Each end of a small indoor robot's base needs a support that holds two swivel casters above a flat chassis plate; 4,000 are needed a year. From the point midway between the swivels, with y towards the robot's end and heights from the chassis plate's top, it meets: caster plates 60 mm square at x ±135, height 49, by M6 on a 46 mm square; the chassis by M5 at (±110, −89), (0, −89) and (±50, 44); pivot blocks by M5 at (±82, −88) and (±98, −88); a skirt by M4 at (±18, 44); an upright plate at y 32 by M4 at x ±35, heights 18 and 34; and on top, pillars by M5 at (±94, 12) and (±156, −56), a strap by M4 at (±50, −60) and a board by M3 at x 0 and ±78, y 18 and −44. Each caster sweeps a radius of 51.5 mm and bears up to 280 N, 20 mm off its swivel.

The casters need a raised seat with open space below, so I fold a hat from one 3 mm steel sheet: a top, two legs and two feet. Laser and press brake need no tool of their own, and zinc plating protects the part.

The inner leg is 280 mm wide, as its face is 72 mm from the swivels' line and clears the wheels by 20 mm. The outer leg's face is only 29 mm away, inside the wheels' sweep, so that leg stops at 130 mm width, between the casters.

Beyond the outer leg the top carries the caster. With the wheel trailing outwards, 280 N × 90 mm = 25 N m. The top alone, 95 mm wide, has 142 mm³, which gives 177 MPa against a yield of 235, with no help counted from the inner leg.

Holes for self-clinching nuts take the caster, chassis, skirt, strap and end-plate screws, so nobody has to hold a nut inside the hat.

CAD program (build123d, mm):

```python
"""Caster bridge, drawn for the robot's rear end; z = 0 is the underside of its top, 49 mm above the chassis plate's top."""

from build123d import *

PLATE = 3
CLEAR = {3: 3.4, 4: 4.5, 5: 5.5, 6: 6.6}  # ISO 273 medium clearance holes
NUT_HOLE, STANDOFF_HOLE = {4: 5.4, 5: 6.4, 6: 8.7}, 4.2  # for self-clinching nuts and M3 standoffs
CHASSIS_Z = 33
BRIDGE_Z = 85
CHASSIS_TOP = CHASSIS_Z + PLATE
PIVOT_Y = -72
END_PLAY = 0.2
GUIDE_X = 124
CARRIER_W = 36
BUSH_FLANGE = 1
PEDESTAL_W = 30
PEDESTAL_BOLT = 8
PEDESTAL_X = GUIDE_X - CARRIER_W / 2 - BUSH_FLANGE - END_PLAY - PEDESTAL_W / 2
CASTER_X = 135
CASTER_Y = 160
CASTER_BOLTS = 46
WEB_IN, WEB_OUT = 85, 192
BOARD_Y = 147


def pair(x, y):
    return [(x, y), (-x, y)]


def four(x, y):
    return pair(x, -y) + pair(x, y)


def shifted(points, x, y):
    return [(u + x, v + y) for u, v in points]


CASTERS = four(CASTER_X, CASTER_Y)
PILLARS = four(94, 172) + four(156, 104)
PEDESTAL_SCREWS = pair(PEDESTAL_X - PEDESTAL_BOLT, PIVOT_Y) + pair(PEDESTAL_X + PEDESTAL_BOLT, PIVOT_Y)
BRIDGE_FEET = four(110, 71) + [(0, -71), (0, 71)] + four(50, 204)
SKIRT_FEET = four(18, 204)
STRAP_SCREWS = four(50, 100)
BOARD_SCREWS = four(78, 31) + [(0, -31), (0, 31)]
DOWN = (0, 0, -1)
CUT = Mode.SUBTRACT


def rod(d, z0, z1, at=((0, 0),), mode=Mode.ADD):
    with Locations(*[(x, y, (z0 + z1) / 2) for x, y in at]):
        Cylinder(d / 2, abs(z1 - z0), mode=mode)


def holes(d, at):
    with Locations(*at):
        Circle(d / 2, mode=CUT)


def flange(at, out, rise, width, height, t, radius=None):
    """A right-angle bend and its leg. It starts at `at`, on the face inside the bend; the leg ends `height` from that face."""
    r = radius or t
    with BuildSketch(Plane(at, x_dir=out, z_dir=Vector(out).cross(Vector(rise)))) as section:
        with Locations((0, r)):
            Circle(r + t)
            Circle(r, mode=CUT)
            Rectangle(2 * (r + t), 2 * (r + t), align=(Align.MIN, Align.MAX), mode=Mode.INTERSECT)
        with Locations((r, r)):
            Rectangle(t, height - r, align=Align.MIN)
    extrude(section.sketch, width / 2, both=True)


AHEAD = Rot(90, 0, 0)  # sketch x and y are the robot's x and z; depth runs to the front


def on_bridge(points):
    """The rear half of a pattern, from the line of the casters."""
    return [(x, y - CASTER_Y) for x, y in points if y > 0]


END_PLATE_SCREWS = pair(35, 54) + pair(35, 70)
CASTER_SCREWS = [spot for x, y in CASTERS for spot in shifted(four(CASTER_BOLTS / 2, CASTER_BOLTS / 2), x, y)]

inner, outer, sole, bend = WEB_IN - CASTER_Y, WEB_OUT - CASTER_Y, CHASSIS_TOP - BRIDGE_Z, 2 * PLATE
with BuildPart() as bridge:
    with BuildSketch():
        with Locations((0, (inner + outer) / 2)):
            RectangleRounded(2 * CASTER_X + 70, outer - inner - 2 * bend, 8)
        with Locations(*pair(CASTER_X, 0)):
            RectangleRounded(70, 70, 8)
        holes(NUT_HOLE[6], on_bridge(CASTER_SCREWS))
        holes(CLEAR[5], on_bridge(PILLARS))
        holes(NUT_HOLE[4], on_bridge(STRAP_SCREWS))
        holes(STANDOFF_HOLE, shifted(BOARD_SCREWS, 0, BOARD_Y - CASTER_Y))
    extrude(amount=PLATE)
    for y, s, width, foot in ((inner, -1, 280, 23), (outer, 1, 130, 21)):
        flange((0, y - s * bend, 0), (0, s, 0), DOWN, width, -sole - bend, PLATE)
        flange((0, y, sole + bend), DOWN, (0, s, 0), width, foot, PLATE)
    rod(NUT_HOLE[5], sole, sole + PLATE, on_bridge(BRIDGE_FEET), CUT)
    rod(NUT_HOLE[4], sole, sole + PLATE, on_bridge(SKIRT_FEET), CUT)
    rod(CLEAR[5], sole, sole + PLATE, on_bridge([(x, -y) for x, y in PEDESTAL_SCREWS]), CUT)
    with Locations(AHEAD):
        rod(NUT_HOLE[4], -outer, PLATE - outer, shifted(END_PLATE_SCREWS, 0, -BRIDGE_Z), CUT)

result = bridge.part
```
